The last thing that a drive belt touches as it leaves a swivelling winch. 8,000 are needed a year.

- Datum: the winch's swivel axis, x along the belt, z from the lower outer face. The winch is 21.8 mm high.
- Belt: 6 mm wide, 1.4 mm thick, on edge at y 0, with its middle at z 8.3.
- It leaves at up to 19 degrees downward and 11 degrees to either side, under up to 295 N.
- Two M3 bolts at (125, ±11) pass through; the housing's bosses leave a gap there from z 9 to 12.8.
- Between those bosses the housing's two halves leave room from z 3 to 18.8, at least 8.8 mm wide, from x 120.6 forward.
- Rollers behind end at x 119.3; the housing's front edge is at x 130.4.
- When the belt is drawn right in, a belt end 9.2 mm wide and 12 mm high must stop here, at up to 216 N.
- Dust, and no lubrication.

A belt pulled over an edge would soon fray, so the opening is a throat curved on all four sides. Its narrowest place, at x 123.5, is 2.4 mm wide and 6.6 mm high. That keeps the belt upright at the rollers' height.

From there the floor falls on a 28 mm radius. Over the 9.9 mm to the front it reaches asin(9.9 / 28) = 20.7 degrees, more than the belt's 19. The sides flare on 40 mm and reach 14 degrees, more than the 11 needed.

At the front the throat is 4.9 mm wide, so the belt end can't enter. It meets a shield, 2.7 mm thick, that stands in front of the housing.

Acetal slides well on the belt without grease. Two slides in the mould form the throat and meet where it is narrowest, from where it opens both ways. Ears 3.8 mm thick fill the gap between the bosses, and the housing's own bolts clamp them.

CAD program (CadQuery, mm):

```python
"""Belt guard. Clamped between the halves by the front bolts: its throat holds the belt at the rollers' height, and its shield stops the belt end."""

import math
import cadquery as cq

DRAFT = 1
M3_CLEAR = 3.4
BOSS_D = 10
ARM_H = 21.8
ARM_PLATE = 3
NOSE = [(55, 19), (73, 25.8), (105, 24.5), (130.4, 15.5)]
FRONT_BOLT = (125, 11)
GUARD_Z, GUARD_BACK, MOUTH_X = 9, 121, 133.4
THROAT_X, THROAT_W, THROAT_FLOOR, THROAT_ROOF, FLOOR_R, FLARE_R = 123.5, 2.4, 5.2, 11.8, 28, 40


def both_sides(points):
    """The points and their mirror images across the x axis, in one round."""
    return [(x, -y) for x, y in points] + points[::-1]


def drafted(outline, z0, z1, angle=DRAFT):
    """The outline, moved to z0, drawn up or down to z1 and narrowing by the draft."""
    prism = outline.extrude(abs(z1 - z0), taper=angle)
    if z1 < z0:
        prism = prism.mirror("XY")
    return prism.translate((0, 0, z0))


def oblong(x0, x1, y0, y1, radius=0):
    sketch = cq.Sketch().rect(x1 - x0, y1 - y0)
    if radius:
        sketch = sketch.vertices().fillet(radius).reset()
    return cq.Workplane("XY", origin=((x0 + x1) / 2, (y0 + y1) / 2, 0)).placeSketch(sketch)


def guard_throat():
    """Opens both ways on arcs. The belt, which falls up to 19 degrees toward its anchor, leaves over the rounded floor and meets no edge."""
    x0, x1 = GUARD_BACK - 1, MOUTH_X + 1
    throat = (
        cq.Workplane("XY")
        .box(x1 - x0, 4 * THROAT_W, ARM_H, centered=(False, True, False))
        .translate((x0, 0, 0))
    )
    for z, radius in ((THROAT_FLOOR - FLOOR_R, FLOOR_R), (THROAT_ROOF + FLARE_R, FLARE_R)):
        throat = throat.cut(
            cq.Workplane("XZ").center(THROAT_X, z).circle(radius).extrude(ARM_H, both=True)
        )
    flares = (
        cq.Workplane("XY")
        .pushPoints(both_sides([(THROAT_X, FLARE_R + THROAT_W / 2)]))
        .circle(FLARE_R)
        .extrude(ARM_H)
    )
    return throat.cut(flares)


x, y = FRONT_BOLT
shield, top = NOSE[-1][0] + 0.3, ARM_H - GUARD_Z
ear_r = (BOSS_D - 1) / 2
neck = x + math.sqrt(ear_r**2 - 1)  # where the round ears meet the web

ears = (
    cq.Workplane("XY")
    .moveTo(x - ear_r, -y)
    .threePointArc((x, -y - ear_r), (neck, -y - 1))
    .lineTo(shield + 1, -y - 1)
    .lineTo(shield + 1, y + 1)
    .lineTo(neck, y + 1)
    .threePointArc((x, y + ear_r), (x - ear_r, y))
    .close()
)
guard = drafted(ears, GUARD_Z, top)
for z in (1, ARM_H - 1):
    guard = guard.union(drafted(oblong(shield, MOUTH_X, -y - 3, y + 3, 1), GUARD_Z, z))
for z in (ARM_PLATE + 0.1, top + 2):
    guard = guard.union(drafted(oblong(GUARD_BACK, shield + 1, -4, 4), GUARD_Z, z))
guard = guard.cut(guard_throat())
bolt_holes = (
    cq.Workplane("XY", origin=(0, 0, GUARD_Z))
    .pushPoints(both_sides([FRONT_BOLT]))
    .circle(M3_CLEAR / 2)
    .extrude(top - GUARD_Z)
)
guard = guard.cut(bolt_holes)

result = guard
```
